A drone's flight controller carries a gyroscope that must not feel the rotors, which turn at about 90 Hz in hover. The board floats on foam, and this piece adds the mass that makes the foam work. Datum: its centre, mm.
- Above: the board, 38 x 38 and 1.6 thick, over a 0.5 insulating film. Four M3 x 4 screws come down on a 30.5 square and must hold here.
- Below: four adhesive foam pads, 6.5 x 6.5 x 5, at (±9.5, ±15.5), each 0.5 N/mm upright. Nothing may stick out toward the electronics under them.
- Board, film and screws: about 9 g.
- Target: upright resonance below 45 Hz.
- Height available: 3.5 mm.
- 10,000 a year, in outdoor air.

Four pads give 2 N/mm. With 9 g alone the board would bounce at about 75 Hz, close to the rotors. To get below 45 Hz the floating mass must exceed 25 g.

Steel plate 2.5 mm thick and 38 mm square weighs 28 g, for 37 g in all and a resonance of 37 Hz. Aluminium of the same outline would need 4.2 mm just to reach 45 Hz, and there are only 3.5 mm.

A flat square with four holes is a stamping. I pierce and blank it from DC01 sheet, tap the holes M3 and zinc-plate it against rust.

The thickness also suits the screws. After the board and film, 1.9 mm of each remains, which ends inside the plate, so the underside stays flat for the foam. Corners are rounded to 2 mm.

The part in build123d (millimetres):

```python
"""Sensor weight. The origin is the centre of its underside; the board lies toward +z."""

from build123d import *

FLIGHT_SIZE = 38
FLIGHT_PITCH = 30.5
WEIGHT_T = 2.5
WEIGHT_CORNER = 2


def mount_places():
    return [(sx * FLIGHT_PITCH / 2, sy * FLIGHT_PITCH / 2) for sx in (1, -1) for sy in (1, -1)]


size = FLIGHT_SIZE
t = WEIGHT_T
hole = 3

with BuildPart() as plate:
    with BuildSketch():
        RectangleRounded(size, size, WEIGHT_CORNER)
        with Locations(*mount_places()):
            Circle(hole / 2, mode=Mode.SUBTRACT)
    extrude(amount=t)

result = plate.part
```
